This plate joins a stepper motor to the end of a slide's base. Take heights from the base's underside, which rests on the machine's table; the screw axis is at 43.

Motor side: size 23 face, 56.4 square, 5 mm holes on a 47.14 square, pilot 38.1 x 1.6. The motor must be able to shift 0.1 mm each way before it is tightened. Add the size 17 pattern, M3 on a 31 square.

Base side: two M5 screws 30 apart at height 10, and two 3 mm dowels 35 apart at height 3, standing out 3. A stop post with an M3 stud 6 long screws in at height 28.5, 1 off centre, and can push towards the motor with 1,240 N.

The 21 mm motor shaft must reach at least 9 into a 20 mm coupling that starts 3.5 beyond the plate. The coupling should come out through the plate. Stay within 65 wide and 80 high. Quantity: 1,000 a year.

The shaft length caps the plate at about 8.5 mm, so I use 8 mm of 6061-T6, milled from flat bar and anodised. It is 56 wide and reaches 72 high, backing the motor's face. The lower edge stops 0.2 above the table so that only the base rests there.

The pilot recess is 38.3 across and 2 deep, which gives the 0.1 mm shift. It is cut in the same set-up as the motor's holes. A 23 mm opening passes the coupling with 1.5 to spare.

Motor holes are tapped M4. The size 17 holes are counterbored from the base side. The stop's thread falls inside the recess, where 6 mm remains, just the stud's length.

Under 1,240 N the bending at the M5 counterbores, with 36 mm of full-thickness width, is 1,240 x 18.5 / (36 x 8² / 6) = 60 MPa.

CAD program (FreeCAD, mm):

```python
"""Motor plate. The motor sits on z = 0, the base on z = PLATE_T."""

import FreeCAD as App
import Part
from FreeCAD import Vector

CLEARANCE = {2.5: 2.9, 3: 3.4, 5: 5.8}  # M5 coarse: the threaded holes in the base's end may stray from the dowels
MOUTH = 0.25  # chamfer of a tapped hole
EDGE = 0.3  # chamfer of outside edges
FLOAT = 0.1  # play a side, within which the screw centres the motor before it is tightened
AXIS_H = 43  # screw above the underside
PORT_M, PORT_PITCH, PORT_H = 5, 30, 10
DOWEL_D, DOWEL_L, DOWEL_IN, DOWEL_PITCH, DOWEL_H = 3, 8, 5, 35, 3
DOWEL_SLIP = DOWEL_D + 0.02
DOWEL_SLIP_DEPTH = DOWEL_L - DOWEL_IN + 0.5
DOWEL_DRILL, DOWEL_DRILL_PAST = DOWEL_D - 0.2, 0.5
PLATE_T, PLATE_R = 8, 1
PLATE_LIFT = 0.2  # keeps the plates off the machine's table
PORT_SINK_D, PORT_SINK = 10, 5.2
MOTOR_PLATE_W, MOTOR_PLATE_H, OPENING_D = 56, 72, 23
NEMA23_PITCH, MOTOR_M = 47.14, 4  # NEMA 23 face
PILOT_D = 38.1
RECESS_D, RECESS_DEPTH = PILOT_D + 2 * FLOAT, 2
NEMA17_PITCH, NEMA17_M, NEMA17_SINK_D, NEMA17_SINK = 31, 3, 6.2, 3.2  # spare holes for a NEMA 17 motor
STOP_M = 3
STOP_X, STOP_H = 1, AXIS_H - 14.5  # nearly plumb under the screw, so that the post hardly yaws the slide's carriage when that runs into it
UP = Vector(0, 0, 1)
DOWN = Vector(0, 0, -1)


def corners(a, b):
    return [(i * a / 2, j * b / 2) for i, j in ((-1, -1), (1, -1), (1, 1), (-1, 1))]


PORTS = [(side * PORT_PITCH / 2, PORT_H) for side in (-1, 1)]
MOTOR_HOLES = [(x, AXIS_H + y) for x, y in corners(NEMA23_PITCH, NEMA23_PITCH)]
SPARE_HOLES = [(x, AXIS_H + y) for x, y in corners(NEMA17_PITCH, NEMA17_PITCH)]
DOWELS = [(side * DOWEL_PITCH / 2, DOWEL_H) for side in (-1, 1)]


def dowel_hole(diameter, depth, past=0):
    """The room of a reamed hole under z = 0: mouth, seat and the drilled end."""
    room = Part.makeCylinder(diameter / 2, depth, Vector(0, 0, -depth))
    room = room.fuse(Part.makeCone(diameter / 2, diameter / 2 + MOUTH, MOUTH, Vector(0, 0, -MOUTH)))
    if past:
        room = room.fuse(Part.makeCylinder(DOWEL_DRILL / 2, depth + past, Vector(0, 0, -depth - past)))
    return room.removeSplitter()


def rim(part, diameter, z):
    """The round edges of that diameter at that height."""
    return [e for e in part.Edges if isinstance(e.Curve, Part.Circle) and abs(2 * e.Curve.Radius - diameter) < 1e-3 and abs(e.Curve.Center.z - z) < 1e-3]


def counterbore(part, origin, direction, diameter, sink_d, sink):
    """Cut a through hole with a flat sink at its origin."""
    part = part.cut(Part.makeCylinder(diameter / 2, PLATE_T, origin, direction))
    return part.cut(Part.makeCylinder(sink_d / 2, sink, origin, direction))


def tapped(part, origin, direction, diameter):
    """Cut a through hole with a chamfered mouth at its origin."""
    part = part.cut(Part.makeCylinder(diameter / 2, PLATE_T, origin, direction))
    return part.cut(Part.makeCone(diameter / 2 + MOUTH, diameter / 2, MOUTH, origin, direction))


dowel_seat = dowel_hole(DOWEL_SLIP, DOWEL_SLIP_DEPTH, DOWEL_DRILL_PAST)

plate = Part.makeBox(MOTOR_PLATE_W, MOTOR_PLATE_H - PLATE_LIFT, PLATE_T, Vector(-MOTOR_PLATE_W / 2, PLATE_LIFT, 0))
plate = plate.makeFillet(PLATE_R, [e for e in plate.Edges if abs(e.CenterOfMass.z - PLATE_T / 2) < 1e-3])
plate = plate.makeChamfer(EDGE, [e for e in plate.Edges if abs(e.CenterOfMass.z - PLATE_T / 2) > 1])

plate = plate.cut(Part.makeCylinder(OPENING_D / 2, PLATE_T, Vector(0, AXIS_H, 0)))
plate = plate.cut(Part.makeCylinder(RECESS_D / 2, RECESS_DEPTH, Vector(0, AXIS_H, 0)))
plate = plate.makeChamfer(EDGE, rim(plate, RECESS_D, 0) + rim(plate, OPENING_D, PLATE_T))

for x, y in PORTS:
    plate = counterbore(plate, Vector(x, y, 0), UP, CLEARANCE[PORT_M], PORT_SINK_D, PORT_SINK)
for x, y in MOTOR_HOLES:
    plate = tapped(plate, Vector(x, y, 0), UP, MOTOR_M)
for x, y in SPARE_HOLES:
    plate = counterbore(plate, Vector(x, y, PLATE_T), DOWN, CLEARANCE[NEMA17_M], NEMA17_SINK_D, NEMA17_SINK)
plate = tapped(plate, Vector(STOP_X, STOP_H, PLATE_T), DOWN, STOP_M)
for x, y in DOWELS:
    plate = plate.cut(dowel_seat.translated(Vector(x, y, PLATE_T)))

result = plate.removeSplitter()
Part.show(result)
```
